Two a year of an upright web are needed. It joins the drum under a turntable to the front end of the tilting carrier.

Positions are from the table's axis (x forward) and the shop floor (z up), with the carrier level. The web's middle plane lies 809 mm to the right of the axis, looking forward.
- Drum: outer radius 1,128.1 mm, upright.
- Deck: underside at z 688.
- Bottom plate: top at z 148.5, front edge at x 1,150.
- End plate: rear face at x 1,462. It presses the web's front end down with up to 90 kN.
- Fixed cross beam below the front end: x 1,276 to 1,530, top at z 428.6. The web must clear it, also while the carrier swings up 45° about a hinge at x −1,110, z 600.

The web is deep at the drum and must become shallow over the fixed beam. It is S355 plate, 38.1 mm thick.

Its lower edge runs forward at z 450, 21 mm above the beam. There 238 mm of depth remain, and the end load bends it to 90,000 × 212 / (38.1 × 238² / 6) = 53 MPa, without counting the deck.

Behind the beam the edge slopes from x 1,250 down to x 1,150, with R 40 at the knee. A vertical step at x 1,250 would not do. As the carrier swings up, its lower corner moves forward to about x 1,287 at the height of the beam's top, and would strike it.

The rear end meets the drum at a slant, so it is bevelled by 45.8° to lie along it. The weld there goes right through the web; its grooves are not drawn, and must be cut along the bevelled end before welding. The bevel and outline are milled, with three 8 mm holes for the hold-down screws.

CAD program (build123d, mm):

```python
"""Arm plate. x runs forward from the drum (0 is 786.2 mm ahead of the table's axis), y up from mid-height (0 is 418.4 mm above the floor), z outward from the web's middle plane."""

from math import asin, cos, degrees, radians, sin, tan
from build123d import *

PLATE_1_1_4 = 31.75
PLATE_1_1_2 = 38.1
HOLD_DOWN_D = 8  # for the screws that hold the plate down on the router
ARM_HOLD_DOWNS = [(100, -200), (100, 200), (600, 200)]
DECK_TOP = 720
DECK_T = PLATE_1_1_4
DECK_X1 = 1500
DECK_BAY_Y = 790
WALL_H = 539.75
WALL_T = PLATE_1_1_2
WALL_Z1 = DECK_TOP - DECK_T
WALL_Z0 = WALL_Z1 - WALL_H
ARM_Z, ARM_KNEE_X, ARM_HEEL_X, ARM_X1 = 450, 1250, 1150, DECK_X1 - WALL_T
DRUM_R0, DRUM_T, CROSS_RIB_X = 1090, PLATE_1_1_2, 710
DRUM_R1 = DRUM_R0 + DRUM_T
ARM_Y = DECK_BAY_Y + WALL_T / 2
ARM_BEVEL, CROSS_RIB_BEVEL = (degrees(asin(offset / DRUM_R1)) for offset in (ARM_Y, CROSS_RIB_X))  # the webs lie against the drum
ARM_X0, CROSS_RIB_Y0 = (DRUM_R1 * cos(radians(bevel)) for bevel in (ARM_BEVEL, CROSS_RIB_BEVEL))


def outline(*corners, mode=Mode.ADD):
    """A face through corners (x, y) or (x, y, radius), in the open sketch."""
    edges, ends = [], []
    for before, here, after in zip((corners[-1], *corners), corners, (*corners[1:], corners[0])):
        point, radius = Vector(*here[:2]), sum(here[2:])
        back, on = (Vector(*before[:2]) - point).normalized(), (Vector(*after[:2]) - point).normalized()
        half = radians(back.get_angle(on)) / 2
        start, end = (point + way * (radius / tan(half)) for way in (back, on))
        ends.append((start, end))
        if radius:
            edges.append(Edge.make_three_point_arc(start, point + (back + on).normalized() * (radius / sin(half) - radius), end))
    edges += [Edge.make_line(a[1], b[0]) for a, b in zip(ends, ends[1:] + ends[:1]) if (a[1] - b[0]).length > 1e-4]
    face = Face(Wire.combine(edges, 1e-4)[0])
    add(face if face.normal_at().Z > 0 else -face, mode=mode)


def circles(points, d, mode=Mode.SUBTRACT):
    with Locations(*points):
        Circle(d / 2, mode=mode)


ARM_KNEE_R, WALL_Z = 40, (WALL_Z0 + WALL_Z1) / 2
ARM_PROFILE = [(ARM_HEEL_X, WALL_Z0), (ARM_KNEE_X, ARM_Z, ARM_KNEE_R), (ARM_X1, ARM_Z), (ARM_X1, WALL_Z1)]


def bevel_to_drum(angle):
    """Cuts the open web off along the drum, which it touches at the origin."""
    split(bisect_by=Plane((0, 0, 0), z_dir=(cos(radians(angle)), 0, sin(radians(angle)))), keep=Keep.TOP)


with BuildPart() as p:
    with BuildSketch():
        outline((-WALL_T, -WALL_H / 2), *[(x - ARM_X0, z - WALL_Z, *r) for x, z, *r in ARM_PROFILE], (-WALL_T, WALL_H / 2))
        circles(ARM_HOLD_DOWNS, HOLD_DOWN_D)
    extrude(amount=WALL_T / 2, both=True)
    bevel_to_drum(ARM_BEVEL)

result = p.part
```
